- Closes the top of an electrics box that lies under a vehicle's water tank. It is taken off to change a controller, after the tank has been lifted away.
- Datum: centre of the box's top face, which is flat over 644 × 510 mm.
- Opening: 550 × 410 mm.
- M5 threads at 0 and ±295 mm lengthwise, ±225 mm sideways.
- A soft foam seal, 6 mm thick when free, and 4 mm spacers lie between lid and box.
- Crossbars under the tank's tray, which lift off with it, pass 40 mm above the box's top.
- Load: only the seal's pressure, about 5 kPa.
- Drips of water and chemicals; IP54.
- 200 a year.

Nothing stands on this lid, so it can be a flat plate without folds, and it stays low. With the 4 mm spacers and 3 mm of sheet its top is 7 mm above the box, leaving 33 mm to the crossbars before the screw heads.

It measures 630 × 490 mm, which overlaps the opening by 40 mm all round and stays inside the box's flat top. I use 5052 aluminium, painted: it resists the drips and weighs 2.5 kg, so one hand can lift it out.

Six of the eight 5.5 mm holes match the threads, and the corners are rounded to 10 mm for bare hands. The seal pushes with about 83,000 mm² × 0.005 MPa = 416 N, or 52 N per screw. With screws only at the corners of the short edges, a 2 mm sheet would be too weak there over 450 mm. The seal pushes with 40 mm × 0.005 MPa = 0.2 N/mm. Even if half the lid, 315 mm wide, bends with each short edge (I = 315 × 2³ / 12 = 210 mm⁴), that push would bow it by 5 × 0.2 × 450⁴ / (384 × 70,000 × 210) = 7.3 mm. The foam is squeezed by only 2 mm, so the edge would rise until the foam is almost slack, and water could get in. A 3 mm sheet alone would still bow by 7.3 × 2³ / 3³ = 2.2 mm.

So each short edge has a middle screw: a 5.5 mm hole at ±295 mm lengthwise and 0 sideways, with a spacer. I ask the box's designer for an M5 thread under each of these two holes, and the seal's designer for an 11 mm hole round each spacer. Over 225 mm, a strip of 3 mm sheet only 90 mm wide (90 × 3³ / 12 = 203 mm⁴) on three screws bows by 0.2 × 225⁴ / (185 × 70,000 × 203) = 0.2 mm, which keeps the foam squeezed.

The long edges have three screws each, but 295 mm apart. There the same strip in 2 mm sheet (60 mm⁴) would bow by 0.2 × 295⁴ / (185 × 70,000 × 60) = 1.9 mm, nearly the whole squeeze. So the sheet is 3 mm thick, and the strip bows by 0.2 × 295⁴ / (185 × 70,000 × 203) = 0.6 mm. Sealing along all four edges must still be proved by a spray test.

The model, in build123d:

```python
"""Power lid. With the tank lifted off on its tray, it opens the box to change a unit, and leaves the cables in their grommets.
Its underside is at z = 0, which lies 4 mm above the box's top face."""

from build123d import *

SIDES = (-1, 1)  # left, right
DOWN = (0, 0, -1)
UP = (0, 0, 1)
STAND = (Align.CENTER, Align.CENTER, Align.MIN)
CLEAR = {3: 3.4, 4: 4.5, 5: 5.5, 6: 6.6, 8: 9, 10: 11, 12: 13.5}  # ISO 273, medium
LID, LID_T, LID_RIM = (630, 490), 3, 40
LID_SCREWS = [(k * (LID[0] - LID_RIM) / 2, s * (LID[1] - LID_RIM) / 2) for k in (-1, 0, 1) for s in SIDES]
LID_SCREWS += [(s * (LID[0] - LID_RIM) / 2, 0) for s in SIDES]  # these hold the middle of the short edges down on the seal


def facing(point, way):
    return Plane(point, z_dir=way).location


def boss(points, d, long, way=UP, mode=Mode.ADD):
    with Locations(*[facing(point, way) for point in points]):
        Cylinder(d / 2, long, align=STAND, mode=mode)


def drill(points, d, depth, way=DOWN):
    boss(points, d, depth, way, Mode.SUBTRACT)


def outline(points, radius=0, plane=Plane.XY):
    """A closed figure with round corners; its face looks along the plane's normal."""
    turn = sum(a[0] * b[1] - a[1] * b[0] for a, b in zip(points, [*points[1:], points[0]]))
    with BuildSketch(plane, mode=Mode.PRIVATE) as figure:
        Polygon(*(points if turn > 0 else points[::-1]), align=None)
        if radius:
            fillet(figure.vertices(), radius)
    return figure.sketch


def rectangle(x, y, radius=0, plane=Plane.XY):
    return outline([(x[0], y[0]), (x[1], y[0]), (x[1], y[1]), (x[0], y[1])], radius, plane)


def square(long, wide, radius=0, z=0):
    return rectangle((-long / 2, long / 2), (-wide / 2, wide / 2), radius, Plane.XY.offset(z))


size = LID
thick = LID_T
screws = LID_SCREWS
d = CLEAR[5]
window = None

with BuildPart() as plate:
    extrude(square(*size, 10), amount=thick)
    if window:
        extrude(window, amount=thick, mode=Mode.SUBTRACT)
    drill([(*p, thick) for p in screws], d, thick)

result = plate.part
```
